Design the pinion on the motor that turns a palletizing robot about its upright axis. It drives a gear of 88 teeth, module 3, 20° pressure angle, 28 wide, at 165 mm centre distance.

The motor shaft is 35 in diameter and runs 71 on from its collar. It has a key 10 wide that stands 3 above the shaft, and an M12 thread in its end. Counting from the collar, the gear's teeth lie between 40 and 68. Motor and pinion are lowered together through an 80 mm opening.

Torque is 35 N m rated and 88 N m at peak, reversing with every sack, at up to 3,000 rpm in grease. Quantity: 300 a year.

Centre distance sets the size: 2 × 165 / 3 − 88 = 22 teeth, 72 over the tips, which passes the 80 opening.

At 88 N m the tooth force is 88 / 0.033 = 2,670 N. Over 28 of face, with a form factor of 0.33, bending is 2,670 / (28 × 3 × 0.33) = 96 MPa. The load reverses all day, so the flanks need a hard skin over a tough core: 16MnCr5, turned, broached, hobbed, case-hardened and ground.

The teeth run from 38 to 72, covering the gear with 2 and 4 to spare. Behind them a plain 54 hub reaches back to the collar.

The whole is 72 long, 1 more than the shaft, so a washer and screw in the shaft's end clamp it against the collar. The keyway lies under a tooth, where the metal is thickest, and is 3.3 deep to clear the key's top.

The model, in CadQuery:

```python
"""S pinion."""

import math
import cadquery as cq

SNUG = 0.01
S_MODULE = 3
S_PINION_TEETH = 22
S_GEAR_W = 28
S_PINION_L = 72
HUB_D = 54
MOTOR_SHAFT_D, MOTOR_KEY_W, MOTOR_KEY_ROOM = 35, 10, 3.3


def polar(r, angle):
    return r * math.cos(math.radians(angle)), r * math.sin(math.radians(angle))


def flank(module, teeth, backlash, count):
    """(radius, half the tooth's angle) up an involute flank of 20 degrees."""
    pitch_r, alpha = module * teeth / 2, math.radians(20)
    base_r = pitch_r * math.cos(alpha)
    low, high = max(base_r, pitch_r - 1.25 * module), pitch_r + module
    half = (math.pi * module / 2 - backlash) / (2 * pitch_r) + math.tan(alpha) - alpha
    radii = [low + (high - low) * (k / (count - 1)) ** 1.3 for k in range(count)]
    return [(r, math.degrees(half - math.tan(a := math.acos(min(base_r / r, 1))) + a)) for r in radii]


BACKLASH = 0.1


def toothed(module, teeth, backlash=BACKLASH):
    """A spur gear's outline, one tooth on +X. Each flank follows its involute in two arcs."""
    side, root_r, step = flank(module, teeth, backlash, 5), module * (teeth / 2 - 1.25), 360 / teeth
    foot = side[0][1]
    gear = cq.Workplane("XY").moveTo(*polar(root_r, -foot))
    for k in range(teeth):
        rise, fall = ([polar(r, k * step + way * a) for r, a in side] for way in (-1, 1))
        gear = (
            gear.lineTo(*rise[0])
            .threePointArc(rise[1], rise[2])
            .threePointArc(rise[3], rise[4])
            .threePointArc(polar(side[-1][0], k * step), fall[4])
            .threePointArc(fall[3], fall[2])
            .threePointArc(fall[1], fall[0])
            .lineTo(*polar(root_r, k * step + foot))
            .threePointArc(polar(root_r, (k + 0.5) * step), polar(root_r, (k + 1) * step - foot))
        )
    return gear.close()


SHAFT_EDGE = 0.4

tip_d = S_MODULE * (S_PINION_TEETH + 2)
gear_z, gear_w = S_PINION_L - S_GEAR_W - 6, S_GEAR_W + 6
hub_r, tip_r, bore_r = HUB_D / 2, (tip_d - SNUG) / 2, MOTOR_SHAFT_D / 2

# The turned blank, with its outer corners chamfered
blank = (
    cq.Workplane("XZ")
    .polyline([
        (bore_r + SHAFT_EDGE, 0),
        (hub_r - SHAFT_EDGE, 0),
        (hub_r, SHAFT_EDGE),
        (hub_r, gear_z),
        (tip_r - SHAFT_EDGE, gear_z),
        (tip_r, gear_z + SHAFT_EDGE),
        (tip_r, S_PINION_L - SHAFT_EDGE),
        (tip_r - SHAFT_EDGE, S_PINION_L),
        (bore_r + SHAFT_EDGE, S_PINION_L),
        (bore_r, S_PINION_L - SHAFT_EDGE),
        (bore_r, SHAFT_EDGE),
    ])
    .close()
    .revolve(360, (0, 0, 0), (0, 1, 0))
)

# The room between the teeth
teeth = toothed(S_MODULE, S_PINION_TEETH).extrude(gear_w)
gaps = cq.Workplane("XY").circle(tip_d).extrude(gear_w).cut(teeth).translate((0, 0, gear_z))

# The keyway
reach = bore_r + MOTOR_KEY_ROOM
keyway = cq.Workplane("XY").box(reach, MOTOR_KEY_W, S_PINION_L, centered=(False, True, False))

result = blank.cut(gaps).cut(keyway)
```
